Background: the drive pinion of a prosthetic hand needs a bearing at its outer end, which must be fitted from outside after the frame is closed.

Requirements, measured from the frame plate's inner face:
- The plate is 3 mm thick, with a 10 mm bore and a recess in its outer face, 12 mm across and 1 mm deep.
- The pinion's face is 0.1 mm away. In it sits a PTFE-lined bush with a 3.02 mm bore, from 0.4 to 3.4 mm. The pinion's recess ends at 4.1 mm.
- The bush presses sideways with up to 231 N and turns at about 74 rpm.
- A 2 mm thick cover lies on the plate, with a slot of 5.8 × 3.2 mm over the axis. It must keep the part from turning and falling out.
- Greased once, for life.
- 800 are needed each year.

One turned piece can be journal, locating body and key together. I choose free-cutting steel, blackened; the lined bush doesn't need a hardened shaft at 74 rpm.

- The stub is 2.98 mm across. The load acts 1.9 mm from its root: 231 × 1.9 / 2.6 mm³ = 169 MPa, against a yield of roughly 400. A 2 mm stub would see about 560.
- It is 3.5 mm long, so it passes right through the bush and stays 0.6 mm off the bottom of the pinion's recess.
- The body is 9.98 mm, a locating fit in the plate, and 2 mm long. The flange is 11.7 mm and 1 mm thick, flush in its recess, where the cover traps it.
- On top, a tang of 5.5 × 2.9 mm is milled, 2 mm high. It has 0.3 mm of play in the slot and ends level with the cover.

The part in build123d (millimetres):

```python
"""Bearing plug. The drive pinion runs on its stub; its tang in the cover's slot keeps it from turning.

z runs outward from the stub's free end; the plate's inner face is at z = 3.5.
"""

from build123d import *

EDGE = 0.3  # lead-in chamfer
SLIP = 0.02  # a locating fit, off the shaft
PLATE_T = 3
COVER_T = 2
SLOT_L = 5.8
SLOT_W = 3.2
SLOT_R = 0.5
SLOT_PLAY = 0.3
PLUG_D, PLUG_FLANGE_D, PLUG_FLANGE_T, PLUG_STUB_L = 10, 12, 1, 3.5
PILOT_BORE = 3
PLUG_STEPS = [(PILOT_BORE - SLIP, PLUG_STUB_L), (PLUG_D - SLIP, PLATE_T - PLUG_FLANGE_T), (PLUG_FLANGE_D - SLOT_PLAY, PLUG_FLANGE_T)]


def length(steps):
    return sum(step for _, step in steps)


def contour(steps, bore=False, blind=False, edge=EDGE):
    """(r, z) along a stepped shaft or bore from z = 0, with a chamfer on each corner that stands out."""
    way, points, z = 1 if bore else -1, [], 0
    beyond = [steps[0][0] + 4 * way, *(d for d, _ in steps), 0 if blind else steps[-1][0] + 4 * way]
    for k, (d, step) in enumerate(steps):
        low, high = (max(min(edge, (other - d) * way / 6, step / 4), 0) for other in (beyond[k], beyond[k + 2]))
        points += [(d / 2 + way * low, z), (d / 2, z + low)] if low else [(d / 2, z)]
        z += step
        points += [(d / 2, z - high), (d / 2 + way * high, z)] if high else [(d / 2, z)]
    return points


def square_ended(steps):
    """The same contour, without a chamfer at its upper end."""
    return [*contour(steps)[:-2], (steps[-1][0] / 2, length(steps))]


def half_section(points):
    """What lies between a contour and the z axis, to be revolved."""
    with BuildSketch(Plane.XZ) as sketch:
        Polygon((0, points[0][1]), *points, (0, points[-1][1]), align=None)
    return sketch.sketch


def plug_tang():
    with BuildSketch() as sketch:
        RectangleRounded(SLOT_L - SLOT_PLAY, SLOT_W - SLOT_PLAY, SLOT_R)
    return sketch.sketch


with BuildPart() as plug:
    revolve(half_section(square_ended(PLUG_STEPS)))
    extrude(Plane.XY.offset(length(PLUG_STEPS)) * plug_tang(), COVER_T)

result = plug.part
```
